The electronics of a remote-controlled mower sit in a box on a mast, in the open. Needed: its front, roof and back.

Datum: the middle of the box's underside; y across the machine.

- A floor tray 267 × 95.6 mm carries the board and closes the box from below. It needs 0.3 mm play at front and back and 0.6 mm at each end. M4 screws hold it through front and back at y ±121, 42 mm up.
- Flat plates 1.9 mm thick close the ends; the seams must be watertight.
- Leads inside arch up to 72 mm.
- Back: a stop button for a 22.3 mm hole at y 0, 45 mm up, and an M12 cable gland at y -62, 44 mm up.
- Front: a mast mount 63.5 × 50 mm is fixed flush with the underside, at y 0.
- Filled, it weighs about 4 kg and sees 3 g.
- Rain, sun, vibration. 100 a year.

Rain decides the shape. Front, roof and back are one folded channel, so the top has no seam along its length, and the only joints above the floor are at the ends, where plates are welded on. Aluminium 5052 folds and welds well and needs no paint. The blank is laser-cut with all its holes.

In 1.9 mm sheet, the tray and its play give 95.6 + 0.6 + 3.8 = 100 mm outside width. The channel is 268.2 mm long, or 272 mm over the end plates. At 79 mm high it has 77 mm inside, which clears the leads by 5 mm.

The bends have a 2 mm inner radius. Four 4.5 mm holes take the tray's screws. The back has a 22.3 mm hole for the stop button and a 12.2 mm hole for the gland, both well above the floor.

At 3 g the box pulls on its mount with 4 × 9.81 × 3 = 118 N, which the front face passes on through the weld round the mount.

The part in CadQuery (millimetres):

```python
"""Control box. Front, roof and back; a plate is welded all round to each end."""

import cadquery as cq

SIDES = (-1, 1)  # left, right
SHEET = 1.9
M4_HOLE = 4.5
BOX_L, BOX_W, BOX_H, BOX_R = 272, 100, 79, 2
BOX_SCREW_Y, BOX_SCREW_Z = 121, 42
GLAND_PLAY = 0.2
STOP_Y, STOP_Z, STOP_HOLE = 0, 45, 22.3
RECEIVER_LEAD = (-62, 44)
RECEIVER_THREAD = 12


def rounded(width, height, r):
    """A block between the end plates, its two long upper edges rounded."""
    return (
        cq.Workplane("XY")
        .box(width, BOX_L - 2 * SHEET, height, centered=(True, True, False))
        .edges("|Y and >Z")
        .fillet(r)
    )


x = BOX_W / 2
box = rounded(BOX_W, BOX_H, BOX_R + SHEET).cut(
    rounded(BOX_W - 2 * SHEET, BOX_H - SHEET, BOX_R)
)
box = (
    box.copyWorkplane(cq.Workplane("YZ"))
    .pushPoints([(s * BOX_SCREW_Y, BOX_SCREW_Z) for s in SIDES])
    .circle(M4_HOLE / 2)
    .cutBlind(x, both=True)
)
box = (
    box.copyWorkplane(cq.Workplane("YZ"))
    .moveTo(STOP_Y, STOP_Z)
    .circle(STOP_HOLE / 2)
    .moveTo(*RECEIVER_LEAD)
    .circle((RECEIVER_THREAD + GLAND_PLAY) / 2)
    .cutBlind(x)
)

result = box
```
